A stool's height lever, an 8 mm rod, rocks on a pin in this small support. Take the pin's centre as datum. The valve is pressed 15 mm inboard of it, through a screw in the rod; 7.8 mm outboard is the inner face of a 3 mm steel bracket wall, the only thing to fix to. The rod leaves through a slot in that wall, 9.2 mm wide, from 4 mm below the datum to 7.5 above; the wall's top edge is 13 mm above. The pin is a bought 4 mm clevis pin with 13.3 mm between head and clip. The rod's outer end rises by up to 17 degrees. A user pulls up with 60 N, 120 mm outboard, with the valve already at its stop. We make 3,000 stools a year.

With the valve at its stop, 60 N at 120 mm presses it with 60 × 120/15 = 480 N, so the pin pushes this support upward with 540 N.

An inverted U does the job: 2 mm S235 sheet, laser cut, folded with a 2 mm inside radius and butt welded to the wall round the slot. It is 13 mm wide outside, which suits the pin's 13.3 mm grip, and 9 mm inside, which leaves the rod 0.5 mm at each side. Each leg's hole bears 270 N on 4 x 2 mm, or 34 MPa.

The web's underside is 7 mm above the pin. At 17 degrees the rod's upper side reaches 6.6 mm at the wall, so it stays clear. A length of 14 mm keeps the yoke almost 9 mm away from the valve's axis. The 4.1 mm pin hole is drilled through both legs after folding, so that it lines up.

The model, in FreeCAD:

```python
"""Yoke, drawn upside down: z runs down from the web's top face, and y outboard to the wall.

The pin's centre, the datum, is at (0, 0, YOKE_TOP), and the pin lies along x.
"""

import FreeCAD as App
import Part
from FreeCAD import Vector

SHEET_T = 3
HOUSING_W = 60
HOUSING_IN = HOUSING_W / 2 - SHEET_T
BUSH_T = 1
END_FLOAT = 0.4
BRACKET_W = 2 * (HOUSING_IN - BUSH_T) - END_FLOAT
BRACKET_IN = BRACKET_W / 2 - SHEET_T
LEVER_PIVOT = 15
LEVER_HOLE = 4.1
YOKE_T, YOKE_R, YOKE_L, YOKE_W, YOKE_TOP = 2, 2, 14, 13, 9


def rounded_box(width, length, height, radius, z):
    """A box standing on `z`, with its two lower edges along y rounded."""
    box = Part.makeBox(width, length, height, Vector(-width / 2, -length / 2, z))
    edges = [
        e
        for e in box.Edges
        if abs(e.CenterOfMass.z - z) < 1e-6 and abs(e.CenterOfMass.y) < 1e-6
    ]
    return box.makeFillet(radius, edges)


def folded(width, length, height, thickness, radius):
    """A U-shaped strip along y, folded with the inside bend `radius`."""
    outside = rounded_box(width, length, height, radius + thickness, 0)
    inside = rounded_box(width - 2 * thickness, length, height, radius, thickness)
    return outside.cut(inside)


yoke = folded(YOKE_W, YOKE_L, YOKE_TOP + 6.5, YOKE_T, YOKE_R).translated(
    Vector(0, BRACKET_IN - LEVER_PIVOT - YOKE_L / 2, 0)
)
lever_hole = Part.makeCylinder(
    LEVER_HOLE / 2, 2 * YOKE_W, Vector(-YOKE_W, 0, YOKE_TOP), Vector(1, 0, 0)
)

result = yoke.cut(lever_hole)
Part.show(result)
```
